A cold trap has a round, white-painted steel housing, and its nameplate must stay flat. This part gives the plate a flat seat on the housing.

- Housing: vertical wall, 630 mm outside diameter, mild steel 3 mm thick. It is straight from 6 to 84 mm above the housing's seam.
- The seat's centre lies 48 mm above the seam.
- Nameplate: aluminium, 66 mm wide, 27 mm high, 0.5 mm thick, bonded on.
- The plate's face must stay inside the seam's rim, which is 645 mm across, so that it is not knocked in handling.
- There is no load beyond the plate's few grams and wiping with a cloth.
- Fixing it must not pierce the wall, which has vacuum behind it.
- Indoors, 10 to 40 °C.
- 60 are needed each year.

Laid straight on the 630 mm wall, a flat plate 66 mm wide would stand off by 315 − √(315² − 33²) = 1.7 mm at its sides. The carrier bridges the curve: a flat face with a short leg bent back along each upright side.

It is 83 mm wide and 53 mm high, which takes the nameplate with a border and stays on the straight part of the wall. The legs reach 5.6 mm back from the face. Their ends then touch the wall while the middle of the sheet clears it by 2 mm. The face lies at radius 318 mm in its middle, and with the plate on it 318.5. Being flat, both lie further out toward their sides: the plate's edges at √(318.5² + 33²) = 320.2 mm and the carrier's bends at 320.5, still inside the rim's 322.5.

The material is 1 mm DC01 sheet, laser-cut and bent. It can be tacked to the mild steel wall along the legs without piercing it, and painted with the housing. Two 2.5 mm holes, 74 mm apart, are drilled after bending, since their edges lie only about 1 mm from the bends and would be pulled oval.

The model, in FreeCAD:

```python
"""Plate carrier.

The origin is the middle of the seat's face, 48 mm above the housing's seam.
Z points straight out from the housing, and Y points up.
"""

from math import sqrt
import FreeCAD as App
import Part
from FreeCAD import Vector

BODY_R = 315
PLATE_R = 318
CARRIER_W, CARRIER_H, CARRIER_T, CARRIER_HOLE, CARRIER_PITCH = 83, 53, 1, 2.5, 74
CARRIER_LEG = PLATE_R - sqrt(BODY_R**2 - (CARRIER_W / 2 - CARRIER_T) ** 2)


def bend_edges(shape, z):
    """The edges along Y at height z."""
    return [
        e for e in shape.Edges
        if abs(e.CenterOfMass.y) < 1e-4
        and abs(e.CenterOfMass.z - z) < 1e-4
        and abs(e.Length - CARRIER_H) < 1e-4
    ]


side, bend = CARRIER_W / 2, 2 * CARRIER_T
carrier = Part.makeBox(CARRIER_W, CARRIER_H, CARRIER_LEG, Vector(-side, -CARRIER_H / 2, -CARRIER_LEG))
inside = Part.makeBox(
    CARRIER_W - 2 * CARRIER_T, CARRIER_H + 2, CARRIER_LEG,
    Vector(-side + CARRIER_T, -CARRIER_H / 2 - 1, -CARRIER_LEG - CARRIER_T),
)
carrier = carrier.cut(inside)
carrier = carrier.makeFillet(bend - CARRIER_T, bend_edges(carrier, -CARRIER_T))
carrier = carrier.makeFillet(bend, bend_edges(carrier, 0))

for x in (-CARRIER_PITCH / 2, CARRIER_PITCH / 2):
    carrier = carrier.cut(Part.makeCylinder(CARRIER_HOLE / 2, CARRIER_T + 2, Vector(x, 0, -CARRIER_T - 1)))

result = carrier
Part.show(result)
```
